- Grips one end cap of a 10 kV cartridge fuse and carries its current, 3.64 A.
- Cap: 45 mm in diameter, 33 mm long. Its axis lies 58 mm above the copper terminal on which the part is bolted with one M10 screw.
- Inside, on the floor: a stop plate 22 mm wide, and above it the screw's washer, 23 mm across.
- Outside: a separate spring, 22 mm wide, presses both sides onto the cap. Its inner faces are 46.5 mm apart, 3 mm beyond the cap's axis.
- A catch across the cap hooks over one free end, 24 mm to the side of the axis and 18 mm beyond it.
- The fuse is pushed in and pulled out square to its axis, with about 60 N for both ends.
- Outdoors. 1,200 a year, with no press tools.

A separate spring supplies the force, so this part can be thin and follow the cap. I cut it from 0.76 mm phosphor bronze, which conducts, springs open without taking a set and resists weather. It is bent to shape and tinned for the contact. Laser and press brake need no dedicated tool at this volume, except for the last floor bend. The legs stand 76 mm high on a floor 27 mm wide, so the leg already raised would strike the brake's punch. I fold that bend by hand over a steel block 27 mm wide with a 2 mm edge radius, its side cut back so that the leg can go a little past square and spring back. The block is no press tool.

The strip is 28 mm wide, within the cap's 33 mm. Each jaw follows the cap from 45° below its widest line to 18° beyond it. The mouth narrows to about 42 mm, so a 45 mm cap snaps in and stays.

Lips 10 mm long flare outward to guide the cap in, and one gives the catch its hold.

Below the cap the legs draw in to a floor about 27 mm wide inside. That still clears the stop plate and the 23 mm washer. One 11 mm hole takes the M10 screw.

The model, in OpenSCAD:

```openscad
// Fuse clip.

$fn = 192;

GA22 = 0.76;
CLEAR_10 = 11;
CAP_D = 45;
CLIP_W = 28;
CLIP_STAND = 58;
CLIP_WRAP = 18;
CLIP_CUP = 45;
CLIP_LIP = 10;
eps = 0.01;

function polar(r, angle) = r * [cos(angle), sin(angle)];
function unit(v) = v / norm(v);
function xy(p) = [p[0], p[1]];
function turned(v, a) = [v[0] * cos(a) - v[1] * sin(a), v[0] * sin(a) + v[1] * cos(a)];

// The arc of radius r that rounds the corner p between a and b.
function rounded(a, p, b, r) =
    let (
        back = unit(a - p),
        on = unit(b - p),
        half = acos(back * on) / 2,
        centre = p + unit(back + on) * r / sin(half),
        start = p + back * r / tan(half) - centre,
        sweep = (180 - 2 * half) * sign(cross(-back, on)),
        steps = ceil($fn * abs(sweep) / 360)
    )
    [for (i = [0 : steps]) centre + turned(start, sweep * i / steps)];

// A closed outline through (u, v, r); r rounds that corner.
module outline(points) {
    n = len(points);
    polygon([
        for (k = [0 : n - 1])
            let (p = points[k])
            each p[2] == 0
                ? [xy(p)]
                : rounded(xy(points[(k + n - 1) % n]), xy(p), xy(points[(k + 1) % n]), p[2])
    ]);
}

// One edge of a bent strip: side 1 is its left, -1 its right.
function strip_edge(points, t, side) =
    let (
        last = len(points) - 1,
        ways = [for (k = [0 : last - 1]) unit(xy(points[k + 1]) - xy(points[k]))]
    )
    [
        for (k = [0 : last])
            let (
                before = ways[max(k - 1, 0)],
                after = ways[min(k, last - 1)],
                left = turned(before + after, 90) * t / 2 / (1 + before * after),
                corner = xy(points[k]) + left * side,
                r = points[k][2],
                outer = cross(before, after) * side < 0
            )
            [corner[0], corner[1], r > 0 && outer ? r + t : r]
    ];

// The edge view of a strip t thick whose middle runs through (u, v); a third number is the inner radius of a bend.
module bent(points, t) {
    left = strip_edge(points, t, 1);
    outline(concat(
        strip_edge(points, t, -1),
        [for (k = [len(left) - 1 : -1 : 0]) left[k]]
    ));
}

// Root and tip of a jaw's lead-in, from the axis of the cap.
r = (CAP_D + GA22) / 2;
neck = polar(r, CLIP_WRAP) + polar(1.6, 90 + CLIP_WRAP);
tip = neck + polar(CLIP_LIP, 90 - CLIP_WRAP);

waist = polar(r, -CLIP_CUP) + polar(3, -90 - CLIP_CUP);
belly = polar(r / cos((CLIP_WRAP + CLIP_CUP) / 2), (CLIP_WRAP - CLIP_CUP) / 2);
leg = [
    [waist[0], GA22 / 2 - CLIP_STAND, 2],
    [waist[0], waist[1], 4],
    [belly[0], belly[1], CAP_D / 2],
    [neck[0], neck[1], 4],
    [tip[0], tip[1], 0]
];
other_leg = [for (k = [len(leg) - 1 : -1 : 0]) [-leg[k][0], leg[k][1], leg[k][2]]];

difference() {
    rotate([90, 0, 90])
        linear_extrude(CLIP_W, center = true)
            bent(concat(other_leg, leg), GA22);
    translate([0, 0, -CLIP_STAND - eps])
        cylinder(d = CLEAR_10, h = GA22 + 2 * eps);
}
```
